Design the hard core of a small suction cup: it carries a soft rubber cup (55 Shore A) and joins it to a vacuum fitting. We need 100,000 a year.

The rubber, relaxed, measured down from its flat top:
- bore 5.1 mm to depth 3.8, then a ramp out to 6.6 mm at depth 4.2;
- 6.6 mm to depth 4.7, then a cone to 5.0 mm at its floor, depth 5.8;
- a 4.0 mm hole on through the floor.

Above, on the same axis, comes a male M5 x 0.8 fitting with a stud up to 5 mm long and a flat gasket, 5.5 mm inside and 7.5 mm outside. Its seat may lie up to 12 mm above the rubber's top.

- Tightening: 1.5 N m, by spanner or, where neighbours crowd it, from below through the rubber.
- Pull on the rubber: 8 N, without leaking or slipping off.
- Air passage: at least 2 mm bore.
- Mass: 2 g at most.

At about 0.5 cm³ the piece weighs 1.3 g in aluminium and 3.9 g in steel, so it is 6061-T6. It is turned from drawn hexagon bar, which brings its own spanner flats. They are 8 mm apart, since 7 mm would not carry the 7.5 mm gasket.

The spigot is 5.5 mm and the head 7.0 mm, each 0.4 mm over the rubber, which seals by stretch. The head's square back sits at 4.0 mm, so its outer edge bites 0.2 mm into the ramp and pulls the rubber against the hexagon. A cone from 5.0 mm opens the bore during fitting.

For tightening from below, a 3 mm key socket is broached 7.8 mm deep, through to the tap hole, so it traps no chips and the key also bears in the body. The spigot keeps 1.0 mm of wall at the socket's corners; 1.5 N m gives about 55 MPa shear there. The 3.1 mm bore clears the air requirement. The thread is 5.5 mm long for the 5 mm stud.

CAD program (CadQuery, mm):

```python
"""Connector. Along z, with the underside of the hexagon at z = 0."""

from math import cos, radians, tan
import cadquery as cq

HEX_AF = 8.0  # spanner size 8, ISO 272
HEX_LENGTH = 10.0
HEX_CORNER_D = 9.0  # over the eased corners
HEX_CHAMFER = 30
FACE_D = 7.7  # flat end faces: the gasket land above, the seat for the rubber's flat top below
THREAD_D = 5.0  # port M5 x 0.8 - 6H, ISO 261
THREAD_PITCH = 0.8
THREAD_LENGTH = 5.5
PORT_SINK_D = 5.2
SINK_ANGLE = 90
TAP_HOLE_D = THREAD_D - THREAD_PITCH
TAP_HOLE_DEPTH = 8.0
DRILL_POINT = 140
BORE_D = 3.1
SPIGOT_D = 5.5  # leaves a wall of 1 at the socket's corners
SPIGOT_LENGTH = 4.0
HEAD_D = 7.0  # retaining head
HEAD_LENGTH = 1.8
HEAD_LAND = 0.7
HEAD_BREAK = 0.1  # spares the rubber
TIP_D = 5.0  # start of the lead-in cone
SOCKET_AF = 3.05  # for a 3 mm key, ISO 2936
SOCKET_DEPTH = HEAD_LENGTH + SPIGOT_LENGTH + HEX_LENGTH - TAP_HOLE_DEPTH  # through to the tap hole
SOCKET_SINK_D = 3.8
CORNER_DROP = (HEX_CORNER_D - FACE_D) / 2 * tan(radians(HEX_CHAMFER))

tip = -SPIGOT_LENGTH - HEAD_LENGTH

# turned outline: lead-in cone, head, spigot, chamfered body
connector = (
    cq.Workplane("XZ")
    .polyline([
        (0, tip), (TIP_D / 2, tip),
        (HEAD_D / 2, -SPIGOT_LENGTH - HEAD_LAND), (HEAD_D / 2, -SPIGOT_LENGTH - HEAD_BREAK),
        (HEAD_D / 2 - HEAD_BREAK, -SPIGOT_LENGTH),
        (SPIGOT_D / 2, -SPIGOT_LENGTH), (SPIGOT_D / 2, 0),
        (FACE_D / 2, 0), (HEX_CORNER_D / 2, CORNER_DROP),
        (HEX_CORNER_D / 2, HEX_LENGTH - CORNER_DROP), (FACE_D / 2, HEX_LENGTH),
        (0, HEX_LENGTH),
    ])
    .close()
    .revolve(360, (0, 0, 0), (0, 1, 0))
)

# flats of the drawn bar
bar = (
    cq.Workplane("XY", origin=(0, 0, tip))
    .polygon(6, HEX_AF / cos(radians(30)))
    .extrude(HEX_LENGTH - tip)
)
connector = connector.intersect(bar)

# port: countersunk thread, and the tap hole with its drill point
connector = (
    connector
    .faces(">Z").workplane()
    .cskHole(THREAD_D, PORT_SINK_D, SINK_ANGLE, THREAD_LENGTH)
    .faces(">Z").workplane()
    .hole(TAP_HOLE_D, TAP_HOLE_DEPTH)
    .faces(">Z").workplane(offset=-TAP_HOLE_DEPTH)
    .cskHole(BORE_D, TAP_HOLE_D, DRILL_POINT, BORE_D)
)

# air bore and key socket; broached through, it keeps no chips and lets the key bear in the body too
connector = (
    connector
    .faces("<Z").workplane()
    .cskHole(BORE_D, SOCKET_SINK_D, SINK_ANGLE, HEX_LENGTH - tip)
    .faces("<Z").workplane()
    .polygon(6, SOCKET_AF / cos(radians(30)))
    .cutBlind(-SOCKET_DEPTH)
)

result = connector
```
